Design the housing that ties a linear ball bushing to a flat plywood plate, 9 or 12 mm thick, on the guides of a desktop CNC router. The bushing is 28 mm outside and 37 mm long, with two circlip grooves 1.6 mm wide and 26.5 mm over both; it must not be squeezed. Its axis lies 17 mm from the plate.

Each housing carries up to about 90 N in any direction across the shaft, and must be able to line itself up with the shaft before it is fixed. The plate can be reached from behind. Across the shaft there is room for 30 mm either side of the axis. At 1,600 a year they are made on a small milling machine, and they have to be interchangeable.

The load is light, so accuracy and machining time decide. The block is sawn from aluminium flat bar, and its foot, outline and bore are milled in one set-up, which keeps the 17 mm axis height the same on every piece.

The bore is 28.02 mm, a sliding fit, so the bushing isn't squeezed. The block is 23.2 mm long, 0.1 mm less than the space between the bushing's grooves. A circlip at each end then keeps it in place, and the block needs no shoulder or cover. A 34 mm hub leaves 3 mm of wall round the bore.

The foot is 58 mm wide and 8 mm thick. Four M4 threads go right through it on a 48 x 15 mm pattern, for screws from behind the plate. A single dowel hole of 3.98 mm sits between two of them. One dowel fixes the place but lets the block turn a little until it agrees with the shaft, and then the screws clamp it.

The model, in build123d:

```python
"""Bush block. The bore runs along z through the origin; the mounting face, which lies on the plate, is at y = -17."""

from build123d import *

DOWEL_D = 4
DOWEL_PRESS = 0.02
LEAD_IN = 0.5
AXIS_HEIGHT = 17  # of a block's bore above its mounting face
BUSH_16 = (16, 28, 37)
GROOVES_16 = (27, 1.6, 26.5)
BUSH_FIT, CIRCLIP_PLAY = 0.02, 0.1  # a bushing slides into an H7 seat, and a circlip at each end keeps it there
BLOCK_WIDTH, BLOCK_FOOT, BLOCK_HUB, BLOCK_FILLET = 58, 8, 34, 4.5
BLOCK_LENGTH = GROOVES_16[2] - 2 * GROOVES_16[1] - CIRCLIP_PLAY
BLOCK_BOLT_ACROSS, BLOCK_BOLT_ALONG = 48, 15
BLOCK_BOLTS = [(s * BLOCK_BOLT_ACROSS / 2, t * BLOCK_BOLT_ALONG / 2) for s in (-1, 1) for t in (-1, 1)]  # across, along
PX = (1, 0, 0)
PY = (0, 1, 0)
NY = (0, -1, 0)
PZ = (0, 0, 1)


def at(origin, z=PZ, x=None):
    """A place whose z axis points along z."""
    return Location(Plane(origin, x_dir=x or (PY if z[0] else PX), z_dir=z))


def bores(mouths, d, depth):
    """Holes of a given depth, here right through the foot, each given by its mouth and the way that looks out of it."""
    with Locations(*[at(mouth, out) for mouth, out in mouths]):
        Hole(d / 2, depth)


def seats(points, d, level, depth=None, out=PZ):
    """Holes with a lead-in, for what is pushed or pressed into them."""
    with Locations(*[at((x, y, level), out) for x, y in points]):
        Hole(d / 2, depth)
        Cone(d / 2, d / 2 + LEAD_IN, LEAD_IN, align=(Align.CENTER, Align.CENTER, Align.MAX), mode=Mode.SUBTRACT)


BLOCK_TAPS = [((across, -AXIS_HEIGHT, BLOCK_LENGTH / 2 + along), NY) for across, along in BLOCK_BOLTS]
BLOCK_DOWEL = ((BLOCK_BOLT_ACROSS / 2, -AXIS_HEIGHT, BLOCK_LENGTH / 2), NY)
ON_BASE = (Align.CENTER, Align.MIN)

with BuildPart() as block:
    with BuildSketch() as profile:
        Circle(BLOCK_HUB / 2)
        with Locations((0, -AXIS_HEIGHT)):
            Rectangle(BLOCK_HUB, AXIS_HEIGHT, align=ON_BASE)
            Rectangle(BLOCK_WIDTH, BLOCK_FOOT, align=ON_BASE)
        fillet([profile.vertices().sort_by_distance((s * BLOCK_HUB / 2, BLOCK_FOOT - AXIS_HEIGHT, 0))[0] for s in (-1, 1)], BLOCK_FILLET)
    extrude(amount=BLOCK_LENGTH)
    seats([(0, 0)], BUSH_16[1] + BUSH_FIT, BLOCK_LENGTH)
    bores(BLOCK_TAPS, 4, BLOCK_FOOT)  # tapped M4
    bores([BLOCK_DOWEL], DOWEL_D - DOWEL_PRESS, BLOCK_FOOT)

result = block.part
```
